An electric cylinder pushes and pulls a machine with up to 46 kN through this end fitting. Take the machine's pin axis as datum. The pin runs in a spherical bearing, 75 mm outside with an outer ring 28 mm wide, which has a grease groove round its middle and must be greased in place. The clevis cheeks are 35 mm apart, end 50 mm past the pin axis and may tilt 2 degrees. The cylinder's push tube ends 108 mm from the pin axis and is threaded M62x2, 40 mm deep. Between tube and eye, a bracket 8 mm thick and a lock nut 28 mm long sit on the same 62 mm diameter. Plan for 600 a year, used among oil and dust.

The tube's thread and the bearing set both ends, so the work lies in joining them. The blank is turned from 42CrMo4: a 104 mm round head running tangentially into a 62 mm threaded shank. The shank reaches 38 mm into the 40 mm thread and has room for bracket and nut.

The head is then milled to 31 mm. That leaves 2 mm at each cheek, and at 2 degrees the gap at a cheek's end closes by 50 × sin 2° = 1.7 mm.

The bearing presses into a 74.94 mm seat against a lip with a 62 mm opening. An M6 grease hole leads to its groove, placed under the eye and leaning 30 degrees toward the shank. The wall it pierces is the weakest place: 23,000 N on about 356 mm² is 65 MPa, low for this steel. Plating protects the surface.

CAD program (OpenSCAD, mm):

```openscad
// Rod eye.

$fn = 192;

EYE_PRESS = 0.06;
EDGE = 0.5;
NIPPLE_SPOT = 12;  // the seat of a grease nipple DIN 71412 A, M6
NIPPLE_SINK = 1;
GREASE_NIPPLE_D = 6;  // thread, major diameter
EYE_THREAD = 62;
EYE_PITCH = 2;
EYE_THREAD_L = 40;
EYE_D = 104;
EYE_T = 31;
EYE_REACH = 108;
EYE_NECK = 66;
EYE_LIP = 62;  // the bearing is pressed home against the lip
BALL_OD = 75;
RACE_W = 28;
EYE_NIPPLE_LEAN = 30;

EYE_TAIL = EYE_REACH + EYE_THREAD_L - 2;
EYE_SEAT = BALL_OD - EYE_PRESS;
// where the neck's cone runs into the ball, as an angle from the equator
EYE_TANGENT = acos(EYE_D / 2 / norm([EYE_THREAD / 2, EYE_NECK])) - atan2(EYE_NECK, EYE_THREAD / 2);
ARC_STEPS = 64;
eps = 0.01;

function polar(radius, angle) = [radius * cos(angle), radius * sin(angle)];

ROD_EYE = concat(
    [
        [0, -EYE_TAIL],
        [EYE_THREAD / 2 - EYE_PITCH, -EYE_TAIL],
        [EYE_THREAD / 2, -EYE_TAIL + EYE_PITCH],
        [EYE_THREAD / 2, -EYE_NECK]
    ],
    [for (i = [0 : ARC_STEPS]) polar(EYE_D / 2, EYE_TANGENT + (90 - EYE_TANGENT) * i / ARC_STEPS)]
);

// A place on a round face, looking outward.
module radial(radius, angle, z) {
    rotate([0, 0, angle])
        translate([radius, 0, z])
            rotate([0, 90, 0])
                children();
}

module eye() {
    difference() {
        rotate_extrude()
            polygon(ROD_EYE);

        // flat cheeks
        for (side = [1, -1])
            translate([side * (EYE_T + EYE_D) / 2 - EYE_D / 2, -EYE_D, -EYE_NECK - 2])
                cube([EYE_D, 2 * EYE_D, 2 * EYE_D]);

        // bearing seat and lip
        radial(RACE_W / 2, 0, 0) {
            translate([0, 0, -EYE_T])
                cylinder(d = EYE_SEAT, h = EYE_T);
            translate([0, 0, -1])
                cylinder(d = EYE_LIP, h = EYE_T + 1);
        }

        // lead-in chamfer of the seat
        radial(-EYE_T / 2 - eps, 0, 0)
            cylinder(r1 = EYE_SEAT / 2 + EDGE + eps, r2 = EYE_SEAT / 2 - eps, h = EDGE + 2 * eps);

        // it feeds the groove in the bearing's outer ring
        rotate([EYE_NIPPLE_LEAN, 0, 0])
            radial(EYE_D / 2 - NIPPLE_SINK, 270, 0) {
                cylinder(d = NIPPLE_SPOT, h = NIPPLE_SPOT);
                translate([0, 0, -EYE_D / 4])
                    cylinder(d = GREASE_NIPPLE_D, h = EYE_D / 4 + 1);
            }
    }
}

eye();
```
